The operator steers the tool by a loop handle that stands off its post. Two equal bars, one lying on the other, bridge the distance and let the installer move the handle outward to suit the site.

Measured from the post's axis, the lower bar starts at a clamp face at x = 37 mm and the upper one ends at a clamp face at x = 448 mm; each is welded to its clamp. The post clamp's face is 44 mm high. Two strap plates, 84 mm long, squeeze the bars together where they overlap. The straps' M6 bolts pass on either side, with 40 mm between them, and are 90 mm long; the straps take 13 mm of that and the nuts 5 mm.

Allow for a 250 N push at the handle's foot, 775 mm below. Eighty bars a year.

The bars must slide on each other yet not roll, so they are square tube: mild steel, sawn to length and zinc plated. There are no holes, since the straps grip from outside and the handle can be set anywhere along the overlap.

The side is 35 mm. Two bars, straps and nuts make 88 mm, just inside the 90 mm bolts. The tube passes between the bolts with 2.5 mm on each side, and leaves 4.5 mm above and below on the 44 mm clamp face for a weld.

A push of 250 N at 775 mm gives 194 Nm. With a 2.5 mm wall and rounded corners the section modulus is about 3,020 mm³, so the stress is 64 MPa.

Each bar is 285 mm long. Together they cover the 411 mm between the clamps with a 159 mm overlap. The straps need 84 mm of it, so the handle can move out by 75 mm.

The model, in OpenSCAD:

```openscad
// Handle bar. x = 0 is its end nearer the post, which lies 37 mm from the post's axis on the lower bar and 163 mm on the upper one as first set.

$fn = 96;

handle_bar = 35;
handle_bar_wall = 2.5;
handle_bar_long = 285;

eps = 0.01;

module rounded_square(size, r) {
    offset(r = r)
        square(size - 2 * r, center = true);
}

module handle_bar() {
    rotate([90, 0, 90])
        difference() {
            linear_extrude(height = handle_bar_long)
                rounded_square(handle_bar, 2 * handle_bar_wall);
            translate([0, 0, -eps])
                linear_extrude(height = handle_bar_long + 2 * eps)
                    rounded_square(handle_bar - 2 * handle_bar_wall, handle_bar_wall);
        }
}

handle_bar();
```
